- Pulls the piston of a spring balancer that helps a robot's shoulder.
- Datum: the rod's piston end, at 0. The eye's flat face is at 485.
- Piston: a plate 22 thick with a hole of 22, and a recess of 50.06 that takes the rod's first 10.
- Eye: has an M20 thread, 36 deep, and is tightened face to face with 450 N m.
- Guide: a greased bronze bush, bore 50.2. With the rod fully in, it covers 409–459; the rod then moves out by up to 214.
- Pull: from 2 kN with the rod in to 23 kN with it out, in every work cycle.
- Quantity: 1,500 a year.

The rod slides in bronze for its whole life, so it needs a hard, smooth surface. Hardened and ground shaft bar of 50 mm comes with that surface. It is sawn slightly long, and both ends are faced square to 485 mm, because the piston and the eye are clamped on them.

Both ends get an M20 thread 42 mm deep. One takes the piston's screw and the other a stud for the eye. The pull of 23 kN alone would put 94 MPa on the M20 section of 245 mm². Tightening puts far more on the stud: 450 N m / (0.2 × 0.02 m) clamps the eye with about 112 kN, or 460 MPa. The stud is of class 10.9, with a proof stress of 830 MPa, and bears this. As the clamping is well above the pull, the faces stay shut and the stud feels little of each work cycle. The rod round the thread sees only 14 MPa from the pull and 68 MPa from the clamping, so its diameter comes from the guide and not from strength.

Two flats, 46 mm across and 20 mm long, let a spanner hold the rod while the eye is tightened. They begin at 463 mm, so they stay 4 mm outside the bush even with the rod fully in. Before the balancer's lid is on, though, the loose springs push the rod 22 mm further in, and the flats then start 18 mm inside the bush. So a press first pushes the piston 22 mm toward the eye, with about 2 kN, and holds it there while the eye is tightened.

The part in CadQuery (millimetres):

```python
"""Balancer rod."""

from math import radians, tan
import cadquery as cq

J2_X = 312
PITCH = {3: 0.5, 4: 0.7, 5: 0.8, 6: 1, 8: 1.25, 10: 1.5, 12: 1.75, 16: 2, 20: 2.5}
TAP_DRILL = {3: 2.5, 4: 3.3, 5: 4.2, 6: 5, 8: 6.8, 10: 8.5, 12: 10.2, 16: 14, 20: 17.5}

PIVOT_X = -270
CRANK = 225
CAN_BACK = -225
EYE_LONG = 72
ROD_D, PISTON_X, PISTON_THICK = 50, CAN_BACK + 3, 22


def tapped(size, depth):
    """A tapped hole down from the origin, with its thread at full diameter."""
    r = TAP_DRILL[size] / 2
    drilled = depth + 3 * PITCH[size]
    point = r / tan(radians(70))
    return (
        cq.Workplane("XZ")
        .polyline([(0, 0), (0, -drilled - point), (r, -drilled), (r, -depth), (size / 2, -depth), (size / 2, 0)])
        .close()
        .revolve(360, (0, 0), (0, 1))
    )


ROD_LENGTH = round(J2_X - CRANK - PIVOT_X - EYE_LONG - PISTON_X - PISTON_THICK)
ROD_FLATS = (46, 20, ROD_LENGTH - 12)  # for the spanner that tightens rod and eye on their stud: across, width, place

flats, wide, z = ROD_FLATS
spanner_flats = (
    cq.Workplane("XZ")
    .pushPoints([(side * (flats / 2 + 5), z) for side in (1, -1)])
    .rect(10, wide)
    .extrude(ROD_D, both=True)
)
thread = tapped(20, 42)

rod = (
    cq.Workplane("XY")
    .circle(ROD_D / 2)
    .extrude(ROD_LENGTH)
    .cut(spanner_flats)
    .cut(thread.mirror("XY"))  # piston end
    .cut(thread.translate((0, 0, ROD_LENGTH)))  # eye end
)

result = rod
```
